Needed: the hollow body of one corner of a 50 mm turning puzzle cube, 2.4 million a year. Datum: the cube's centre; D is the corner's diagonal.

1. Three neighbours slide past across the datum planes, with a 0.2 mm gap.
2. A ball of radius 20.5 mm turns beneath; its pieces rise 0.5 mm.
3. A three-sided stem on D holds the body: inradius 1.80 mm at 29 mm out, corners R1.2 toward the faces, 0.5° a side wider inward, shoulder at radius 21. Hooks need the space round it beyond 25.4 mm.
4. Three caps seat at 24.2 mm, with spigots 1.2 mm from the datum planes. Their 7 × 1.2 mm pegs run parallel to D, flat side to it, 8 mm off, ending at 21.3 mm.
5. Each sliding side carries two 4 × 1 mm magnets, 26 mm out, 5.2 mm apart, within 2.5 mm of their partners.
6. An 8 mm tool passes at each face centre.
7. Thumb load: 60 N on a cap.

Stem and pegs all run along the diagonal, so the shell is moulded in ABS and drawn that way.

Three 1.0 mm walls start 0.1 mm from the datum planes and end in a rim at 24.2 mm, where the caps seat. A thumb's push goes down them into the neighbour. The floor is a sphere at 21 mm, clear of the rising ball pieces and resting on the stem's shoulder.

The post's bore is 0.04 mm tighter than the stem on each flat and grips it up to 25.4 mm. Three sockets, 0.08 mm narrower than the pegs, are tied to the post by ribs.

Magnet cradles on the walls' inner faces open outward, so the discs slide in. They sit 1.1 mm from the plane, 2.2 mm from their partners. R9.5 corners leave 8.1 mm at each face centre for the tool.

The part in FreeCAD (millimetres):

```python
"""Shell. Three sliding walls on a spherical floor, with a post for the stem and a socket for each cap."""

import math

import FreeCAD as App
import Part
from FreeCAD import Vector

HALF = 25
PLAY = 0.2  # between pieces that slide past each other
PRESS = 0.08  # interference that locates pegs and stems; the caps' hooks lock them
WALL, RIB = 1.0, 0.9
DRAFT, FIT_DRAFT = 1, 0.5  # degrees
ROOT_R = 0.3
OPENING_R = 9.5
SEAT_EDGE_R = 1.0
CAP_RIM = 0.8
PEG_W, PEG_T, PEG_OFFSET = 7, 1.2, 8
PEG_END, SOCKET_TOP = 21.3, 24  # along the diagonal; between them the peg grips, and has no draft
POST_TOP = 25.4
GATE_D, GATE_AT, GATE_TOP = 2, 6, 28.7  # the boss that the shell is filled through
MAGNET_D, MAGNET_T = 4, 1  # stock disc magnet 4 x 1, grade N42
MAGNET_AT, MAGNET_PITCH = 26, 5.2
BALL_R = 20.5
SEAT_PLAY = 0.5  # under the floor, so that the ball's pieces can rise as the corner goes in
TRACK_R = 16.5
STEM, STEM_R, STEM_END = 1.8, 1.2, 29
GAP = PLAY / 2
RIM = HALF - CAP_RIM
SEAT_R = BALL_R + SEAT_PLAY
ORIGIN = Vector(0, 0, 0)


def frame(origin, x, normal):
    """The placement whose local x and z point along x and the normal."""
    return App.Placement(origin, App.Rotation(x, normal.cross(x), normal, "ZXY"))


DIAGONAL = frame(ORIGIN, Vector(-1, -1, 2), Vector(1, 1, 1))
TURNS = (0, 120, 240)  # about the diagonal
AXES = [Vector(1, 0, 0), Vector(0, 1, 0), Vector(0, 0, 1)]
WALLS = [frame(axis * (GAP + WALL), Vector(1, 1, 1) - axis, axis) for axis in AXES]
MAGNETS = [(MAGNET_AT, side * MAGNET_PITCH / 2) for side in (-1, 1)]  # on every wall, the first has north outward and the second south


def ball(radius):
    sphere = Part.makeSphere(radius)
    sphere.Placement = frame(ORIGIN, Vector(0, 0, -1), Vector(0, 1, 0))
    return sphere


def rounded(corners, radius, height=0):
    """A wire at that height, round circles of that radius at the corners, which run counter-clockwise."""
    up = Vector(0, 0, 1)
    arcs = []
    for i, corner in enumerate(corners):
        into = (corner - corners[i - 1]).normalize()
        out = (corners[(i + 1) % len(corners)] - corner).normalize()
        directions = (into.cross(up), (into - out).normalize(), out.cross(up))
        arcs.append([corner + up * height + direction * radius for direction in directions])
    edges = []
    for i, (start, middle, end) in enumerate(arcs):
        edges.append(Part.Arc(start, middle, end).toShape())
        edges.append(Part.LineSegment(end, arcs[(i + 1) % len(arcs)][0]).toShape())
    return Part.Wire(edges)


def flare(top, angle=DRAFT):
    """What the draft adds to the margin between the top and TRACK_R."""
    return (top - TRACK_R) * math.tan(math.radians(angle))


def tapered(outline, margin, top, angle=DRAFT):
    """A column along the diagonal, from TRACK_R to its top, narrowing as it rises; the margin is the one at the top."""
    wires = [outline(margin + flare(top, angle), TRACK_R), outline(margin, top)]
    column = Part.makeLoft(wires, True, True)
    column.Placement = DIAGONAL
    return column


def on_ball(part, radius):
    """The edges round the faces that lie on that sphere."""
    return [
        edge
        for face in part.Faces
        if isinstance(face.Surface, Part.Sphere) and abs(face.Surface.Radius - radius) < 0.01
        for edge in face.Edges
    ]


def triangle(margin, height):
    reach = 2 * (STEM - STEM_R)
    angles = [math.radians(turn) for turn in TURNS]
    corners = [Vector(reach * math.cos(angle), reach * math.sin(angle), 0) for angle in angles]
    return rounded(corners, STEM_R + margin, height)


def peg_outline(margin, height):
    corners = [Vector(PEG_OFFSET, side * (PEG_W - PEG_T) / 2, 0) for side in (-1, 1)]
    return rounded(corners, PEG_T / 2 + margin, height)


def corner_block(start, end, radius):
    """A block in the first octant whose three inner edges are rounded."""
    size = end - start
    corner = Vector(start, start, start)
    block = Part.makeBox(size, size, size, corner)
    inner = [edge for edge in block.Edges if any(v.Point.isEqual(corner, 1e-6) for v in edge.Vertexes)]
    return block.makeFillet(radius, inner)


body = corner_block(GAP, RIM, OPENING_R)
room = corner_block(GAP + WALL, HALF, OPENING_R - WALL).cut(ball(SEAT_R + WALL))
post = tapered(triangle, WALL, POST_TOP)
boss = tapered(peg_outline, WALL, SOCKET_TOP)

rib_top = SOCKET_TOP - WALL
rib_foot = RIB / 2 + flare(rib_top)
rib_profile = Part.makePolygon([
    Vector(STEM, -rib_foot, TRACK_R),
    Vector(STEM, rib_foot, TRACK_R),
    Vector(STEM, RIB / 2, rib_top),
    Vector(STEM, -RIB / 2, rib_top),
    Vector(STEM, -rib_foot, TRACK_R),
])
rib = Part.Face(rib_profile).extrude(Vector(PEG_OFFSET - STEM, 0, 0))
rib.Placement = DIAGONAL

bore = tapered(triangle, -PRESS / 2, STEM_END, FIT_DRAFT)
socket = Part.Face(peg_outline(-PRESS / 2, PEG_END - PLAY)).extrude(Vector(0, 0, SOCKET_TOP - PEG_END + PLAY))
socket.Placement = DIAGONAL
gate = Part.makeCone(
    GATE_D / 2 + flare(GATE_TOP, FIT_DRAFT), GATE_D / 2, GATE_TOP - TRACK_R, Vector(-GATE_AT, 0, TRACK_R)
)
gate.Placement = DIAGONAL

shell = body.cut(room).fuse(post).fuse(gate)
for feature in (boss, rib):
    for turn in TURNS:
        shell = shell.fuse(feature.rotated(ORIGIN, Vector(1, 1, 1), turn))
shell = shell.cut(ball(SEAT_R))
shell = shell.makeFillet(SEAT_EDGE_R, on_ball(shell, SEAT_R))
shell = shell.makeFillet(ROOT_R, on_ball(shell, SEAT_R + WALL))

# magnet cradles
cradle_length = MAGNET_AT + WALL - SEAT_R
cradle_width = MAGNET_PITCH + MAGNET_D + 2 * WALL + PLAY
for wall in WALLS:
    cradle = Part.makeBox(cradle_length, cradle_width, MAGNET_T, Vector(SEAT_R + GAP, -cradle_width / 2, 0))
    for x, y in MAGNETS:
        pocket = rounded([Vector(x, y, 0), Vector(x + MAGNET_D, y, 0)], (MAGNET_D + GAP) / 2)
        cradle = cradle.cut(Part.Face(pocket).extrude(Vector(0, 0, MAGNET_T)))
    cradle.Placement = wall
    shell = shell.fuse(cradle)

shell = shell.cut(bore)
for turn in TURNS:
    shell = shell.cut(socket.rotated(ORIGIN, Vector(1, 1, 1), turn))

result = shell
Part.show(result)
```
